A belt pulley that moves a robot's arm must sit on a shaft end without any play, and still come off for service. This part joins the two. The datum is the top face of the bearing on the shaft.

- Shaft end: 15.01 mm across at 0.5 mm up, tapering by 1 in 5 to its end at 15 mm. It has a seat for a 3 × 3 × 8 mm key, centred 6 mm up, and an M8 × 1 thread in its end.
- A bolt in that thread presses pulley and part down with 9 kN.
- Pulley: rests on a face 16 mm up, with a 32 mm locating bore and two holes for 4 mm dowels on a 23 mm circle.
- The moving bearing carrier ends 0.5 mm up. Bearing and carrier lift off over the shaft's end.
- Wires rise 22 mm from the axis.
- Peak torque 12 N m, reversing. An error of 0.14 mrad already matters.
- 300 a year.

A plain keyed bore won't do: 0.01 mm of play at a key 7 mm from the axis is 1.4 mrad, ten times what matters. The bore is therefore ground to the shaft's 1 in 5 taper. With friction of 0.15, the bolt's 9 kN lets it hold 0.15 × 9000 × 6.7 / (0.10 + 0.15) = 36 N m, three times the peak. The key only sets the angle.

Such a taper grips by itself once the bolt is out, since its slope of 0.1 is below the friction. A groove 3 mm wide round the side takes a puller.

The hub starts 1 mm above the moving carrier and ends 1 mm above the shaft, so the pulley presses on the hub and not on the shaft. Its 31.96 mm outside centres the pulley, and two reamed holes take the dowels. A shallow groove 10 mm wide runs from the bore to the rim in the top face.

303 stainless is turned and ground, and needs no coating on the taper.

The model, in CadQuery:

```python
"""Inner hub. Its underside lies on z = 0, 1.5 mm above the datum; the constants count heights from the robot's underside, which puts the datum at 784. The hollow bolt draws it onto the taper, clear of the steady bearing; a puller takes it off by the groove in its side"""

import cadquery as cq

SLIP = 0.04
SEAT_GRIP = 0.01
DOWEL_GRIP = 0.02
DOWEL_SEAT = 6  # how deep it stands in a blind hole
LEAD_IN = 0.4
STEADY_BEARING = (15, 24, 5)
INNER_HUB_D, INNER_HUB_TOP, HUB_DOWEL_ANGLE, HUB_GROOVE_W, HUB_GROOVE_DEPTH = 32, 800, 145, 10, 1
TAPER = 5
TAPER_Z = 784.5
INNER_HUB_Z = 785.5
HUB_KEY, HUB_KEY_Z, PULLER_GROOVE_D, PULLER_GROOVE_W = (3, 8, 1.8), 790, 28, 3
HUB_DOWEL_CIRCLE = 23


def keyway_reach(diameter, key):
    width, _, depth = key
    return diameter / 2 + width - depth + 0.2


def taper_d(z):
    return round(STEADY_BEARING[0] + SEAT_GRIP - (z - TAPER_Z) / TAPER, 3)


height = INNER_HUB_TOP - INNER_HUB_Z

puller_groove = (
    cq.Workplane("XY", origin=(0, 0, (height - PULLER_GROOVE_W) / 2))
    .circle((INNER_HUB_D + 1) / 2)
    .circle(PULLER_GROOVE_D / 2)
    .extrude(PULLER_GROOVE_W)
)

bore = cq.Workplane(
    obj=cq.Solid.makeCone(taper_d(INNER_HUB_Z) / 2, taper_d(INNER_HUB_TOP) / 2, height)
)

keyway = cq.Workplane("XY").box(
    keyway_reach(taper_d(HUB_KEY_Z), HUB_KEY), HUB_KEY[0], height, centered=(False, True, False)
)

dowel_holes = (
    cq.Workplane("XY", origin=(0, 0, height))
    .polarArray(HUB_DOWEL_CIRCLE / 2, HUB_DOWEL_ANGLE, 360, 2)
    .circle((4 - DOWEL_GRIP) / 2)
    .extrude(-(DOWEL_SEAT + 1))
)

groove_length = INNER_HUB_D / 2 + 1.5 * HUB_GROOVE_W
hub_groove = (
    cq.Workplane("XY", origin=(0, 0, height - HUB_GROOVE_DEPTH))
    .center((groove_length - HUB_GROOVE_W) / 2, 0)
    .slot2D(groove_length, HUB_GROOVE_W)
    .extrude(HUB_GROOVE_DEPTH)
    .rotate((0, 0, 0), (0, 0, 1), HUB_DOWEL_ANGLE - 90)
)

result = (
    cq.Workplane("XY")
    .circle((INNER_HUB_D - SLIP) / 2)
    .extrude(height)
    .edges("%CIRCLE")
    .chamfer(LEAD_IN)
    .cut(puller_groove)
    .cut(bore)
    .cut(keyway)
    .cut(dowel_holes)
    .cut(hub_groove)
)
```
